I need a soft stop for the ends of a small slide's travel. Each blow brings 0.12 J, and the piston keeps pushing with up to 90 N meanwhile. The slide must be at rest within 2 mm, or metal meets inside, and the force must stay under 500 N. Expect a blow about once a second, at 0 to 60 °C, against a flat steel face.

The buffer sits on the end of a threaded M8x1 steel sleeve, whose flat is 6.6 mm across with a 2.5 mm through bore. Sleeve and buffer go in together from behind, through an M8x1 thread of about 6.9 mm inside diameter. When set, the first 2.5 mm of the buffer in front of the sleeve stands in an 8.2 mm counterbore.

It has to stay on without adhesive, yet come out when pushed through the bore with a pin. Two per slide, 6,000 a year.

Small, cheap to renew and hit millions of times: that suits moulded TPU, at 95 Shore A.

The head is 6.1 mm across, so it passes the 6.9 mm thread and still covers most of the sleeve's end. It is 5 mm long. Stopping in 1.25 mm means absorbing 0.12 J plus 90 N × 1.25 mm = 0.11 J. The mean force is 0.23 J/1.25 mm = 184 N, and I estimate the peak at 440 N; a drop test at 0 and 60 °C has to confirm it.

Squeezed from 5 to 3.75 mm, the head swells to about 6.1 × √(5/3.75) = 7.0 mm, which the 8.2 mm counterbore allows.

A 2.7 mm tail, 5 mm long, squeezes into the 2.5 mm bore and tapers at its end for a start. The mould parts at the foot of the head, which has 1° of draft and a 0.8 mm radius at the nose. The gate is on the tail's end, away from the struck face.

The model, in FreeCAD:

```python
"""Buffer. Its head stands on the sleeve's end at z = 0."""

import math
import FreeCAD as App
import Part
from FreeCAD import Vector

LEAD = 0.3
BUFFER_D, BUFFER_L, BUFFER_R, BUFFER_DRAFT = 6.1, 5, 0.8, 1  # polyurethane, 95 Shore A; it covers the sleeve's end
TAIL_D, TAIL_L = 2.7, 5  # the buffer's tail, squeezed into the sleeve's through hole


def turned(*outline):
    """Half section (radius, height) of a round piece."""
    points = [Vector(x, 0, z) for x, z in outline]
    return Part.Face(Part.makePolygon(points + points[:1]))


r, tail = BUFFER_D / 2, TAIL_D / 2
nose = r - BUFFER_L * math.tan(math.radians(BUFFER_DRAFT))
half = turned((0, BUFFER_L), (nose, BUFFER_L), (r, 0), (tail, 0), (tail, 2 - TAIL_L), (tail - LEAD, -TAIL_L), (0, -TAIL_L))
buffer = half.revolve(Vector(0, 0, 0), Vector(0, 0, 1), 360)
rim = [e for e in buffer.Edges if type(e.Curve) is Part.Circle and abs(e.CenterOfMass.z - BUFFER_L) < 0.01]
buffer = buffer.makeFillet(BUFFER_R, rim)

result = buffer
Part.show(result)
```
